A water tank inside a robot is filled through a short neck, which passes through the housing's floor. Water spilt in filling must not run in round the neck.

- Neck: 11 mm outside.
- Floor: hole of 11.5 mm, on the neck's axis.
- Gap between the tank's underside and the floor: 1 mm once the tank is screwed down.
- Flat land on the tank round the neck: 16 mm across, but cut off on one side by the tank's outer wall, 7.1 mm from the neck's axis.
- Load: splashes only, no standing pressure.
- The gasket must stay on the tank while that is put in.
- 60,000 a year.

Splashes need only light contact, and the tank's screws should not have to fight a hard ring. Soft closed-cell foam does this, cut on a steel-rule die from self-adhesive sheet, so it sticks to the tank until the tank is in. Open cells would let the water soak through.

The sheet is 1.5 mm thick and is squeezed to 1 mm, by a third. The hole fits the 11 mm neck. At 15 mm the outside covers 1.75 mm of floor all round the hole. It stays on the flat land except at the tank's outer wall, where it juts out by 0.4 mm. There 1.4 mm of foam is still squeezed between tank and floor, which is enough for splashes.

CAD program (FreeCAD, mm):

```python
"""Neck gasket."""

import FreeCAD as App
import Part
from FreeCAD import Vector

THIN_WALL = 1.5
GASKET_T = 1.5
FILLER_D = 8
NECK_GASKET_D = 15

# keeps what is spilt in filling out of the housing
gasket = Part.makeCylinder(NECK_GASKET_D / 2, GASKET_T)
gasket = gasket.cut(Part.makeCylinder(FILLER_D / 2 + THIN_WALL, GASKET_T))

result = gasket
Part.show(result)
```
